Design the pinion through which a servo motor swings a palletizing robot.

- Datum: the motor's flange face, with depths measured down its shaft.
- The shaft is 35 mm in diameter, with a shoulder at 8 mm and its end at 79 mm. It has a 10 x 8 x 50 mm key and an M12 thread in its end.
- The wheel has 124 teeth of module 2.5 and 20 degrees. It is 25 mm wide, lies from 115 to 140 mm deep, and its axis is 190 mm from the motor's.
- The pinion goes in with the motor, through an opening 85 mm across. The chamber's floor is 145 mm deep.
- Peak torque is 62 Nm, at up to 3,420 rpm, reversing constantly, in grease.
- It must not creep along the shaft.
- Needed: 500 a year.

The centre distance fixes the teeth: 2 x 190 / 2.5 - 124 = 28. Their tips measure 75 mm and pass the 85 mm opening. I make them 27 mm wide, so they overlap the wheel by 1 mm at each side.

The wheel lies well below the shaft's end, so the pinion is a 133 mm sleeve. It bears on 71 mm of shaft and carries its teeth beyond it. The 57 mm hub is smaller than the 63.75 mm root circle, so the hob runs out freely.

A long M12 screw and an end plate draw the sleeve against the shaft's shoulder. Only 4 mm remains under the pinion, so plate and screw head sit in a recess 43 mm wide and 18 mm deep. More than 10 mm of metal remains between recess and tooth roots.

The peak tooth force is 62 / 0.035 = 1.8 kN. Constant reversing calls for hard flanks, hence case-hardened 16MnCr5, turned, broached and hobbed, with the bore ground afterwards.

The part in FreeCAD (millimetres):

```python
"""J1 pinion. Its toothed end lies at z = 0, 141 mm below the motor's flange face, and z points up to the motor."""

import math
import FreeCAD as App
import Part
from FreeCAD import Vector

LEAD = 1
MOTOR_SHOULDER = 8
MOTOR_SHAFT = 35
MOTOR_KEY = 10
MOTOR_TIP = 12
MODULE = 2.5
PINION_TEETH = 28
GEAR_WIDTH = 25
J1_GEAR_Z = -372
J1_MOTOR_Z = -232
BACKLASH = 0.1
KEYWAY = 3.3


def polar(length, angle):
    return Vector(length * math.cos(math.radians(angle)), length * math.sin(math.radians(angle)), 0)


def toothed(module, teeth):
    """An involute spur gear's outline, 20 degrees, with a tooth on +x."""
    pitch = module * teeth / 2
    base, root, tip = pitch * math.cos(math.radians(20)), pitch - 1.25 * module, pitch + module

    def involute(r):
        a = math.acos(min(base / r, 1))
        return math.degrees(math.tan(a) - a)

    def wide(r):
        return 90 / teeth - math.degrees(BACKLASH / 2 / pitch) + involute(pitch) - involute(r)

    def at(r, side, k):
        return polar(r, k * 360 / teeth + side * wide(r))

    low, edges = max(base, root), []
    for k in range(teeth):
        if low > root:
            edges.append(Part.LineSegment(at(root, -1, k), at(low, -1, k)).toShape())
        edges.append(Part.Arc(at(low, -1, k), at((low + tip) / 2, -1, k), at(tip, -1, k)).toShape())
        edges.append(Part.LineSegment(at(tip, -1, k), at(tip, 1, k)).toShape())
        edges.append(Part.Arc(at(tip, 1, k), at((low + tip) / 2, 1, k), at(low, 1, k)).toShape())
        if low > root:
            edges.append(Part.LineSegment(at(low, 1, k), at(root, 1, k)).toShape())
        edges.append(Part.LineSegment(at(root, 1, k), at(root, -1, k + 1)).toShape())
    return Part.Face(Part.Wire(edges))


def keyway(z0, z1):
    """In a hub, to DIN 6885."""
    return Part.makeBox(MOTOR_SHAFT / 2 + KEYWAY, MOTOR_KEY, z1 - z0, Vector(0, -MOTOR_KEY / 2, z0))


def rim(shape, radius, z):
    """The circular edges of this radius at height z."""
    return [e for e in shape.Edges
            if isinstance(e.Curve, Part.Circle)
            and abs(e.Curve.Radius - radius) < 1e-3
            and abs(e.CenterOfMass.z - z) < 1e-3]


def pinion():
    hub, length, recess = MOTOR_SHAFT + 22, J1_MOTOR_Z - J1_GEAR_Z + 1 - MOTOR_SHOULDER, 1.5 * MOTOR_TIP
    gear = toothed(MODULE, PINION_TEETH).extrude(Vector(0, 0, GEAR_WIDTH + 2))
    gear = gear.fuse(Part.makeCylinder(hub / 2, length)).removeSplitter()
    gear = gear.cut(Part.makeCylinder(MOTOR_SHAFT / 2, length))
    gear = gear.cut(Part.makeCylinder((MOTOR_SHAFT + 8) / 2, recess))
    gear = gear.makeChamfer(LEAD, rim(gear, hub / 2, length))
    gear = gear.makeChamfer(0.5, rim(gear, MOTOR_SHAFT / 2, length))
    return gear.cut(keyway(recess, length))


result = pinion()
Part.show(result)
```
